Rain that passes the cross seam between a patrol robot's lift-off nose and its fixed deck must be caught and led out at both sides, beyond the frame's rails, whose outer faces are 180 mm from the centre; the same piece carries the nose's rear edge on a 2 mm rubber lip, and a hand may lean there with 200 N. Take the seam as the datum along the robot and the tops of two 25.4 mm square steel posts as the datum for height: the posts stand 335 mm apart, centred 3.5 mm behind the seam, and the nose's inner face is 23.7 mm up at the seam and falls toward the front at 13.6 degrees. A drip edge under the nose hangs from 1 to 9 mm ahead of the seam, down to 15.7 mm, and the deck's underside rises from 23.7 mm at the seam to about 28 mm at 19 mm behind it. Fifty a year.

One folded strip of 1.21 mm steel does both jobs, and it can be welded to the posts and coated with them. From the front, a ledge 16 mm deep slopes with the nose, 2 mm under it for the rubber lip. The sheet then drops about 16 mm into a trough with a floor 31 mm wide, and a back wall rises to 21 mm.

The floor runs from 12 mm ahead of the seam to 19 mm behind it, so water from the seam and from the drip edge both lands on it. The piece is 400 mm long with open ends, which puts each outlet 20 mm outside the rails. The folds also make it a beam: 200 N in the middle of the 335 mm span gives 16.7 N m, or about 53 MPa in plain bending. But the load stands on the ledge, about 36 mm ahead of the section's shear centre, so 7.2 N m twist the open section as well. With ends that are free to warp, bending and twist together reach about 160 MPa at the fold behind the ledge; mild steel S235 yields at 235 MPa, so it holds. Laser cutting and folding suit fifty pieces without tools.

The model, in CadQuery:

```python
"""Gutter. Under the seam between nose and deck: its ledge carries the nose's rear edge, and its open ends drain outside the rails.
The seam is at y = -275 and the posts' tops are at z = 721; the front is toward -y. The bonnet is the nose's sloping top."""

import cadquery as cq

GA18 = 1.21
SKIN = 3
SKIRT_Z = 233
DECK_Z, DOOR_Y = 786, 650
RIM_LINE = [(-563, SKIRT_Z), (-568, 480, 1500), (-564, 690, 80), (-199, 763, 900), (60, 779, 3000), (280, DECK_Z, 1500),
            (648, DECK_Z, 24), (680, 650, 40), (DOOR_Y, 605, 40), (DOOR_Y, SKIRT_Z)]
BONNET_RISE = 0.2
NOSE_END = -275
NOSE_TOP = (NOSE_END, RIM_LINE[2][1] + BONNET_RISE * (NOSE_END - RIM_LINE[2][0]))
DISH_LINE = [(-541, SKIRT_Z), (-560, 480, 1200), (-555, 680, 62), NOSE_TOP]
GUTTER_X = 200
GUTTER_Z = 721
GUTTER_Y = (-310, -294, -287, -256)
GUTTER_HIGH = 21
LIP = 2


def shifted(line, d):
    """An open line of corners, moved d to its right."""
    sides = [cq.Vector(b[1] - a[1], a[0] - b[0]).normalized() for a, b in zip(line, line[1:])]
    moved = []
    for k, corner in enumerate(line):
        m, n = sides[max(k - 1, 0)], sides[min(k, len(sides) - 1)]
        p = cq.Vector(corner[0], corner[1]) + (m + n) * (d / (1 + m.dot(n)))
        moved.append((p.x, p.y))
    return moved


def under_bonnet(y, by=0):
    """The height of the bonnet's inner face at that y, or of a face this far under it."""
    a, b = shifted(DISH_LINE[2:], SKIN + by)
    return a[1] + (y - a[0]) / (b[0] - a[0]) * (b[1] - a[1])


ledge, brink, floor, back = GUTTER_Y
line = [*((y, under_bonnet(y, LIP)) for y in (ledge, brink)), (floor, GUTTER_Z + GA18), (back, GUTTER_Z + GA18), (back, GUTTER_Z + GUTTER_HIGH)]
under = shifted(line, GA18)
gutter = cq.Workplane("YZ").polyline(line + under[::-1]).close().extrude(GUTTER_X, both=True)

# the sheet is bent down at the brink and up at the floor and the back
inner = [under[1], line[2], line[3]]
outer = [line[1], under[2], under[3]]
for corners, radius in ((inner, GA18), (outer, 2 * GA18)):
    for y, z in corners:
        gutter = gutter.edges(cq.selectors.NearestToPointSelector((0, y, z))).fillet(radius)

result = gutter
```
